We need a carrier for a video antenna under a quadcopter's front arm, the left one as you face the aircraft. Distances run inward from the motor's axis, heights down from the arm's top.

The arm is 14 mm wide and 6 thick and must not be drilled. Three motor leads lie on it. From 55 to 84 mm a lug sticks out on its rear side to 14.5 mm from the centreline. Below it sit a 2 mm brace and nuts at 63.5 and 72.5 mm, 10 mm off the centreline, with screw ends 14 mm down.

The antenna's jack points outward along the arm, 24.8 mm down. Its hexagonal flange, 7 mm across flats, seats at 57.2 mm. The 4.8 mm barrel takes a washer, 8 mm across and 0.5 mm thick, and a nut from outside, then the antenna's 5.8 mm plug, which fingers must reach. A 1.8 mm cable comes from the inner end. The antenna loads the jack with 0.06 N m. 20,000 a year, outdoors.

With no holes allowed in the arm, the carrier straddles it like a saddle and is tied on. Two cable ties, 48 mm apart, run through tunnels and grooves in its sides. The antenna's 0.06 N m puts little more than 1 N on each. The side walls stop 0.6 mm below the arm's top, so the ties pull on the arm and not only on the plastic edges.

It is moulded in PA6, which survives knocks, with walls of about 1.8 mm and three slides. The body is 62 mm long and 18 mm wide, and narrows downward to a keel. One side is open round the lug, the brace and its nuts.

A 4 mm web across the hollow keel holds the jack. A hexagonal pocket of 7.25 mm, sunk 1.8 mm into the web, leaves 2.2 mm under the flange and stops the jack from turning while its nut is tightened. Outside the web the lower part is cut away, so that fingers reach the plug. The cable enters through the hollow inner end.

The part in FreeCAD (millimetres):

```python
"""Left wedge.

X, called s below, runs outward along the arm from the motor's axis, and Z up from the arm's top, so the brief's distances are negative here.
t runs across the arm toward the lug. The part is drawn as the right wedge and mirrored at the end.
"""

import FreeCAD as App
import Part
from FreeCAD import Vector
from math import asin, atan2, cos, pi, radians, sin, sqrt, tan

SIDES = (-1, 1)
DRAFT = 1
CORE_DRAFT = 0.6
RIB = 1.2
BLEND = 0.8
LEAN, CORE_LEAN = tan(radians(DRAFT)), tan(radians(CORE_DRAFT))
ARM_T = 6
ARM_W = 14
WEDGE_DROP = 0.6  # the walls end below the arm's top, so that the ties bear on the arm
WEDGE_W, WEDGE_DEPTH, WEDGE_STRAIGHT, WEDGE_BELLY, WEDGE_TIP = 18, 40, 10, (6.8, -24), 1
WEDGE_ROOM = [(6.3, -19.5), (4.1, -27.5), (0.8, -36.5)]
WEDGE_WALL, POCKET_W = 1.8, 13.4  # the saddle is cored out from under the arm
WEDGE_BEVEL, WEDGE_CORNER = (0.7, 2.4), 2.5  # along the top of each wall, and at its ends
CHANNEL_PLAY, TUNNEL_Z, TUNNEL_H, TUNNEL_W, GROOVE_W, GROOVE_T = 0.15, -14.5, 2, 4.2, 4.8, 0.7
FRONT_WEDGE, FRONT_STEP, FRONT_WEDGE_TIES = (-96, -34), (-54.5, -16.5), (-89, -41)
LUG_POCKET, LUG_T, LUG_KNEE = (-85, -53.9), 4.5, -9  # room for the lug, the brace and its nuts: from s, to s; beyond t
JACK_WEB, JACK_Z, JACK_D = (-57.2, -55), -24.8, 4.8  # SSMA bulkhead jack, 10-36 barrel; its nut stands clear of the keel's mouth
JACK_POCKET = (7.25, 1.8)
WEB_LOW = JACK_Z - 6

XY = App.Placement()
XZ = App.Placement(Vector(), App.Rotation(Vector(1, 0, 0), 90))  # its normal is -Y
YZ = App.Placement(Vector(), App.Rotation(Vector(1, 1, 1), 120))  # its normal is +X


def outline(corners, inset=0):
    """A wire from the corners (x, y, radius) of a convex shape, counterclockwise, with its sides moved inward."""
    points = [Vector(x, y, 0) for x, y, r in corners]
    bends = []
    for i, (x, y, r) in enumerate(corners):
        u = (points[i] - points[i - 1]).normalize()
        v = (points[(i + 1) % len(points)] - points[i]).normalize()
        m, n = Vector(u.y, -u.x, 0), Vector(v.y, -v.x, 0)
        centre = points[i] - (m + n) * ((r or inset) / (1 + m.dot(n)))
        if r:
            bends.append([centre + d * (r - inset) for d in (m, (m + n).normalize(), n)])
        else:
            bends.append([centre])
    edges = []
    for i, bend in enumerate(bends):
        edges.append(Part.makeLine(bends[i - 1][-1], bend[0]))
        if len(bend) == 3:
            edges.append(Part.Arc(*bend).toShape())
    return Part.Wire(edges)


def rounded(x0, x1, y0, y1, r=0):
    return [(x0, y0, r), (x1, y0, r), (x1, y1, r), (x0, y1, r)]


def six_flats(x, y, flats):
    """Two flats face X."""
    return [(x + flats / sqrt(3) * cos(radians(60 * k + 30)), y + flats / sqrt(3) * sin(radians(60 * k + 30)), 0) for k in range(6)]


def loft(first, last, start, end):
    first.translate(Vector(0, 0, start))
    last.translate(Vector(0, 0, end))
    return Part.makeLoft([first, last], True, True)


def drafted(corners, start, end, plane=XY, draft=DRAFT, blend=0):
    """An outline extruded between two offsets of a plane. It narrows by the draft toward the end, whose edges are blended."""
    inset = abs(end - start) * tan(radians(draft))
    solid = loft(outline(corners), outline(corners, inset), start, end)
    if blend:
        solid = solid.makeFillet(blend, [e for e in solid.Edges if all(abs(v.Z - end) < 1e-5 for v in e.Vertexes)])
    solid.Placement = plane
    return solid


def keel_section(inset=0):
    """The section of a keel's hollow, with its sides moved inward. It reaches a little below the hollow's floor."""
    side = Part.Circle(*[Vector(x, y, 0) for x, y in WEDGE_ROOM])
    centre, radius = side.Center, side.Radius
    y = WEDGE_ROOM[0][1] - BLEND
    x = centre.x + sqrt((radius - BLEND) ** 2 - (y - centre.y) ** 2)
    low = asin((WEDGE_ROOM[2][1] - 0.5 - centre.y) / radius)
    high = atan2(y - centre.y, x - centre.x)
    a, b, c, d = [Part.ArcOfCircle(Part.Circle(Vector(px, py, 0), Vector(0, 0, 1), r - inset), a0, a1) for px, py, r, a0, a1 in (
        (centre.x, centre.y, radius, low, high),
        (x, y, BLEND, high, pi / 2),
        (-x, y, BLEND, pi / 2, pi - high),
        (-centre.x, centre.y, radius, pi - high, pi - low))]
    top = Part.LineSegment(b.EndPoint, c.StartPoint)
    bottom = Part.LineSegment(d.EndPoint, a.StartPoint)
    return Part.Wire([g.toShape() for g in (a, b, top, c, d, bottom)])


def keel_room(start, end, draft=DRAFT):
    """A keel's hollow, from s, to s."""
    room = loft(keel_section(), keel_section(abs(end - start) * tan(radians(draft))), start, end)
    room.Placement = YZ
    return room.common(drafted(rounded(-WEDGE_W, WEDGE_W, WEDGE_ROOM[2][1], 0), start, end, YZ, draft))


def saddle_hollows(ends, pockets):
    """The channel for the arm, and the pockets under it: from s, to s, to t, floor."""
    half = ARM_W / 2 + CHANNEL_PLAY + ARM_T * LEAN
    channel = drafted(rounded(ends[0] - 1, ends[1] + 1, -half, half), 0, -ARM_T)
    return [channel, *(drafted(rounded(s0, s1, -POCKET_W / 2, t, 1.2), -ARM_T, floor, blend=BLEND) for s0, s1, t, floor in pockets)]


POCKET_FLOOR = WEDGE_ROOM[0][1] + WEDGE_WALL
FRONT_POCKETS = [(FRONT_WEDGE[0] + WEDGE_WALL, LUG_POCKET[0] - RIB, POCKET_W / 2, POCKET_FLOOR),
                 (LUG_POCKET[0], sum(LUG_POCKET) / 2 - RIB, LUG_T - WEDGE_WALL, POCKET_FLOOR), (sum(LUG_POCKET) / 2, FRONT_STEP[0] - WEDGE_WALL, LUG_T - WEDGE_WALL, POCKET_FLOOR),
                 (LUG_POCKET[1] + RIB, FRONT_WEDGE[1] - WEDGE_WALL, POCKET_W / 2, FRONT_STEP[1] + WEDGE_WALL)]


def wedge(ends, ties, pockets):
    """A keel that straddles an arm, grooved and pierced for two ties."""
    half, tip = WEDGE_W / 2, (WEDGE_TIP, 0.1 - WEDGE_DEPTH)
    wall = [(half, -WEDGE_STRAIGHT), (half, -WEDGE_DROP - WEDGE_BEVEL[1]), (half - WEDGE_BEVEL[0], -WEDGE_DROP)]
    right = [Vector(ends[0], t, z) for t, z in wall]
    left = [Vector(ends[0], -t, z) for t, z in reversed(wall)]
    right_tip, left_tip = [Vector(ends[0], side * tip[0], tip[1]) for side in (1, -1)]
    right_belly, left_belly = [Vector(ends[0], side * WEDGE_BELLY[0], WEDGE_BELLY[1]) for side in (1, -1)]
    profile = Part.Wire([
        Part.Arc(right_tip, right_belly, right[0]).toShape(),
        *Part.makePolygon(right + left).Edges,
        Part.Arc(left[-1], left_belly, left_tip).toShape(),
        *Part.makePolygon([left_tip, Vector(ends[0], 0, -WEDGE_DEPTH), right_tip]).Edges])
    keel = Part.Face(profile).extrude(Vector(ends[1] - ends[0], 0, 0))
    size = sqrt(2) * WEDGE_CORNER
    for s in ends:
        corner = Part.makeBox(size, 2 * WEDGE_W, size, Vector(-size / 2, -WEDGE_W, -size / 2))
        corner.rotate(Vector(), Vector(0, 1, 0), 45)
        corner.translate(Vector(s, 0, -WEDGE_DROP))
        keel = keel.cut(corner)
    for hollow in saddle_hollows(ends, pockets):
        keel = keel.cut(hollow)
    for s in ties:
        for side in SIDES:
            keel = keel.cut(drafted(rounded(s - GROOVE_W / 2, s + GROOVE_W / 2, TUNNEL_Z - 0.2, 1), side * half, side * (half - GROOVE_T), XZ, 3 * DRAFT))
            keel = keel.cut(drafted(rounded(s - TUNNEL_W / 2, s + TUNNEL_W / 2, TUNNEL_Z, TUNNEL_Z + TUNNEL_H), side * (half - GROOVE_T), side * LUG_T, XZ))
    return keel.removeSplitter()


def front_keel_cores():
    """From the inner end, the hollow and the pocket that keys the jack; from the outer end, the mouth, the drain through the web, under the jack, and the jack's hole."""
    web, mouth = JACK_WEB[0] - JACK_POCKET[1], FRONT_STEP[0]
    radius, depth = (JACK_D + 0.3) / 2, JACK_WEB[1] - JACK_WEB[0]
    return [keel_room(FRONT_WEDGE[0], web, CORE_DRAFT), drafted(six_flats(0, JACK_Z, JACK_POCKET[0]), web, JACK_WEB[0], YZ),
            keel_room(mouth, JACK_WEB[1]), drafted(rounded(-1, 1, WEB_LOW - 2.4, WEB_LOW, 0.6), JACK_WEB[1], web, YZ),
            Part.makeCone(radius, radius - depth * LEAN, depth, Vector(JACK_WEB[1], 0, JACK_Z), Vector(-1, 0, 0))]


def wedge_step():
    """What is left out below the outer end of a front wedge."""
    (s, z), reach = FRONT_STEP, WEDGE_DEPTH
    corners = [(s, -2 * WEDGE_DEPTH), (s + reach, -2 * WEDGE_DEPTH), (s + reach, z + reach * CORE_LEAN), (s, z)]
    points = [Vector(x, -WEDGE_W, y) for x, y in corners]
    return Part.Face(Part.makePolygon(points + points[:1])).extrude(Vector(0, 2 * WEDGE_W, 0))


def make_right_wedge():
    s0, s1 = LUG_POCKET
    lug = [(s0, 1, 0), (s0, POCKET_FLOOR, 1.2), (FRONT_STEP[0] - WEDGE_WALL, POCKET_FLOOR, 1.2), (s1, LUG_KNEE, 5), (s1, 1, 0)]
    part = wedge(FRONT_WEDGE, FRONT_WEDGE_TIES, FRONT_POCKETS)
    part = part.cut(wedge_step())
    part = part.cut(drafted(lug, -WEDGE_W / 2, -LUG_T, XZ))
    for core in front_keel_cores():
        part = part.cut(core)
    return part.removeSplitter()


result = make_right_wedge().mirror(Vector(), Vector(0, 1, 0))
Part.show(result)
```
